- Opens and shuts the valve of a laboratory flask: it turns and pushes the valve's stem down, and pulls it up again.
- Datum: the top of the stem, on its axis, valve shut. Depths count downward.
- Stem: 6 mm, its top edge chamfered 0.5 mm, with a 2 mm cross hole at 3 for a bought pin, 2 x 14 mm.
- Bonnet: 14 x 1.5 external thread from 6 to 16, with a 10 mm bore.
- Grip collar below: 19.5 mm across, its top a cone from 19.3 mm diameter at 18.25 to 16 mm at 16.5. The knob may sink 0.9 mm under load, tolerances and creep without touching it.
- Flask's bead: 15 mm from the axis.
- Travel: 3.75 mm up in two and a half turns.
- Load: 0.3 N m from gloved fingers; 90 N along the stem, 150 N if the thread is greased.
- 121 °C in the autoclave; 3,000 a year.

PP bears the autoclave, and an injection mould gives thread and grip in one shot. Mouth, thread and boss are all round, so a single core unscrews from them. The flutes run out at the top and hold the moulding meanwhile.

The grip is 19.5 mm across, which leaves 5.25 mm to the flask's bead: too little for a finger, and a clip has yet to be tried there. Ten flutes, 0.7 mm deep, leave at least 1.6 mm of wall outside the thread.

A 2.5 mm top pushes straight on the stem, so the pin needn't carry the closing thrust. The stem sits in a 6.1 mm pocket, in a boss 7.5 mm long that dips into the bonnet's bore when shut.

The pin's hole is reamed to 1.95 mm for a press fit. It enters through a land between two flutes and ends in the gap beyond the boss, so the opposite side stays whole.

The mouth is a 45° cone that keeps 0.95 mm above the collar.

The model, in CadQuery:

```python
"""Knob. Z counts upward from its lower rim; the datum, the top of the stem, lies at CEILING_Z."""

from math import radians, tan
import cadquery as cq

LEAD_IN = 0.5  # eases the mouth of the stem's pocket
GRIP_D = 19.5
FLUTES, FLUTE_R, FLUTE_DEPTH = 10, 1.7, 0.7
DRAFT, ROOT_R, EDGE_LAND = 1, 0.5, 0.5
SLOPE = tan(radians(DRAFT))
DRIVE_D = 14
KNOB_H, KNOB_CONE, KNOB_CHAMFER = 19.3, 2.2, 1.5
FLUTE_START = 1.8
DRIVE_TOP, CEILING_Z, CEILING_D = 11.5, 16.8, 12.2
BOSS_D, BOSS_H, POCKET_D = 9.2, 7.5, 6.1
PIN_HOLE = 1.95
PIN_DROP = 3
PIN_Z, PIN_END = CEILING_Z - PIN_DROP, 5
MOUTH_H = GRIP_D / 2 - EDGE_LAND - DRIVE_D / 2


def revolve_section(*corners):
    """A solid turned about Z from (r, z) corners."""
    return cq.Workplane("XZ").polyline(corners).close().revolve(360, (0, 0, 0), (0, 1, 0))


def cut_flutes(body, start, height, cone):
    """Round flutes along a grip that narrows upward at the angle cone."""
    lean = tan(radians(cone))
    x = GRIP_D / 2 - start * lean + FLUTE_R - FLUTE_DEPTH
    profile = cq.Workplane("XY", origin=(x, 0, start)).circle(FLUTE_R).val()
    flute = cq.Workplane(obj=cq.Solid.extrudeLinear(profile, [], cq.Vector(-lean * height, 0, height)))
    for i in range(FLUTES):
        body = body.cut(flute.rotate((0, 0, 0), (0, 0, 1), i * 360 / FLUTES))
    return body


def cross_hole(body, z, diameter, end):
    """Drilled from the back, as far as end past the axis."""
    drill = cq.Workplane("XZ", origin=(0, -end, z)).circle(diameter / 2).extrude(-GRIP_D)
    return body.cut(drill)


def knob_moulding():
    top_r = GRIP_D / 2 - (KNOB_H - KNOB_CHAMFER) * tan(radians(KNOB_CONE))
    drive_r, boss_z, step = DRIVE_D / 2, CEILING_Z - BOSS_H, (DRIVE_D - CEILING_D) / 2
    knob = revolve_section(
        (0, 0), (GRIP_D / 2, 0), (top_r, KNOB_H - KNOB_CHAMFER), (top_r - KNOB_CHAMFER, KNOB_H), (0, KNOB_H))
    knob = cut_flutes(knob, FLUTE_START, KNOB_H, KNOB_CONE)
    # Mouth, thread and the boss for the spindle's head, all round so that one core unscrews from them
    core = revolve_section(
        (0, 0), (drive_r + MOUTH_H, 0), (drive_r, MOUTH_H), (drive_r, DRIVE_TOP),
        (drive_r - step, DRIVE_TOP + step), (CEILING_D / 2 - (CEILING_Z - DRIVE_TOP - step) * SLOPE, CEILING_Z),
        (BOSS_D / 2, CEILING_Z), (BOSS_D / 2 - BOSS_H * SLOPE, boss_z), (POCKET_D / 2 + LEAD_IN, boss_z),
        (POCKET_D / 2, boss_z + LEAD_IN), (POCKET_D / 2, CEILING_Z), (0, CEILING_Z))
    core = core.faces(">Z").edges().fillet(ROOT_R)
    return knob.cut(core)


result = cross_hole(knob_moulding(), PIN_Z, PIN_HOLE, PIN_END)
```
